- Keeps drips off two start batteries in an engine room.
- Datum: the battery shelf's top, where it meets an upright aluminium bulkhead. The batteries stand side by side along the bulkhead, 720 over both, from 52 to 228 out from it. They are 190 high, and their fuses reach 234.
- Fuel pipes leave the bulkhead 648 up, as far as 385 to each side of the middle. Air ducts that may sweat are higher still.
- The part is fixed to the bulkhead with M6 screws in tapped holes.
- Terminals must stay within reach, with cables led out in front.
- Diesel, salt damp, engine vibration.
- Six a year.

The hood has to catch what falls and let it go clear of the batteries. One sheet of 3 mm 5052 with a single bend does that: a flange of 50 up the bulkhead and a roof that falls 15° outwards. There is no seam to leak.

The roof reaches 270 out, so the water drops 42 beyond the batteries' front. It is 820 wide, which gives 50 over at each end and takes in the outermost fuel pipes. I set its root at 548, which is 100 under those pipes. Its front edge then hangs about 476 up and leaves some 240 over the fuses for a hand and a spanner.

Four screws hold the flange, 32 above the bend, in holes of 6.6. The hood weighs about 2 kg and is no step. The joint behind the flange needs a bead of sealant, or drips will creep down the bulkhead.

The part in CadQuery (millimetres):

```python
"""Battery hood. It sheds what drips from the air ducts and fuel hoses behind the start batteries.

The origin lies on the bulkhead in the middle of the bend, 548 over the shelf's top; Y runs up the bulkhead and Z out from it."""

import math
import cadquery as cq

START_HOOD = (270, 820, 3)
START_HOOD_FALL = 15
START_HOOD_FLANGE = 50


def sin(degrees):
    return math.sin(math.radians(degrees))


def cos(degrees):
    return math.cos(math.radians(degrees))


def tan(degrees):
    return math.tan(math.radians(degrees))


FEET = {"battery hood": [(x, 32) for x in (-360, -120, 120, 360)]}

reach, width, thickness = START_HOOD
radius = 4
lip = -reach * tan(START_HOOD_FALL)
bend = thickness * tan((90 - START_HOOD_FALL) / 2)

hood = (
    cq.Workplane("YZ")
    .polyline([
        (lip, reach),
        (0, 0),
        (START_HOOD_FLANGE, 0),
        (START_HOOD_FLANGE, thickness),
        (bend, thickness),
        (lip + thickness * cos(START_HOOD_FALL), reach + thickness * sin(START_HOOD_FALL)),
    ])
    .close()
    .extrude(width / 2, both=True)
)
hood = hood.edges(cq.selectors.NearestToPointSelector((0, 0, 0))).fillet(radius + thickness)
hood = hood.edges(cq.selectors.NearestToPointSelector((0, bend, thickness))).fillet(radius)

bores = cq.Workplane("XY").pushPoints(FEET["battery hood"]).circle(6.6 / 2).extrude(thickness)

result = hood.cut(bores)
```
